Behind the patient in our walking trainer is a padded back rest. I need its board, which foam and a cover will hide. One per trainer, 100 a year.

Measure from the middle of the steel cross tube behind it.
- A steel bracket, 156 mm wide, lies on its rear face from 18 mm below to 148 mm above. Its M5 screws are 60 mm each side, at 45 and 130 mm above.
- Two shoulder straps are screwed on with M5, 129 mm each side, 131 mm above.
- All six screws come from behind into tee nuts with a 6.5 mm barrel that reaches 6.8 mm into the board.
- A waist belt passes 140 mm each side of the middle, from 25 mm below to 25 mm above. Board and cover must stay inside it.

The patient may lean 200 N on either shoulder blade.

Support is wanted at the shoulder blades, but the belt needs room lower down. So the board is a T. Its wings are 470 mm wide, from 40 to 190 mm above the datum, which is over the belt. Its waist is 250 mm wide and leaves 15 mm to the belt on each side.

Plywood suits it: the tee nuts' prongs hold in wood, and a cover can be stapled to it. At 9 mm it takes the 6.8 mm barrels without letting them through.

A 200 N lean in the middle of a wing's free part acts 79 mm from the bracket's edge. That is 15.8 N m over 150 × 9² / 6 mm³, or 8 MPa, which is modest for plywood.

The outline is laser-cut, with wide radii at the outer corners so that the cover lies smooth, and the six holes are drilled. The cover hides the burnt edge.

CAD program (CadQuery, mm):

```python
"""Back board. y is up from the floor, and the middle of the cross tube, the brief's datum, is at y = 1085; z points forward from the board's rear face."""

import math
import cadquery as cq

BOARD_T = 9
BACK_PAD, BACK_PAD_Z = (235, 125), (1275, 1125, 1050)  # half widths of its wings and its waist; top, underside of the wings, foot
BACK_SCREWS = ((60, 1130), (60, 1215))
STRAP_X = 88
STRAP_TOP = 1475
STRAP_LEAN = 9
STRAP_SCREW_DROP = 262

TEE_NUT_BARREL = 6.5
BACK_BOLTS = [(s * x, z) for x, z in BACK_SCREWS for s in (1, -1)]
STRAP_BOLT = (STRAP_X + STRAP_SCREW_DROP * math.sin(math.radians(STRAP_LEAN)), STRAP_TOP - STRAP_SCREW_DROP * math.cos(math.radians(STRAP_LEAN)))
BACK_NUTS = [*BACK_BOLTS, STRAP_BOLT, (-STRAP_BOLT[0], STRAP_BOLT[1])]

(wing, waist), (top, under, foot) = BACK_PAD, BACK_PAD_Z
half = [(waist, foot, 40), (waist, under, 12), (wing, under, 55), (wing, top, 60)]
corners = [*half, *[(-x, z, r) for x, z, r in half[::-1]]]

board = cq.Workplane("XY").polyline([(x, z) for x, z, r in corners]).close().extrude(BOARD_T)
for x, z, r in corners:
    board = board.edges("|Z").edges(cq.selectors.NearestToPointSelector((x, z, BOARD_T / 2))).fillet(r)

board = board.faces(">Z").workplane(origin=(0, 0, 0)).pushPoints(BACK_NUTS).hole(TEE_NUT_BARREL)

result = board
```
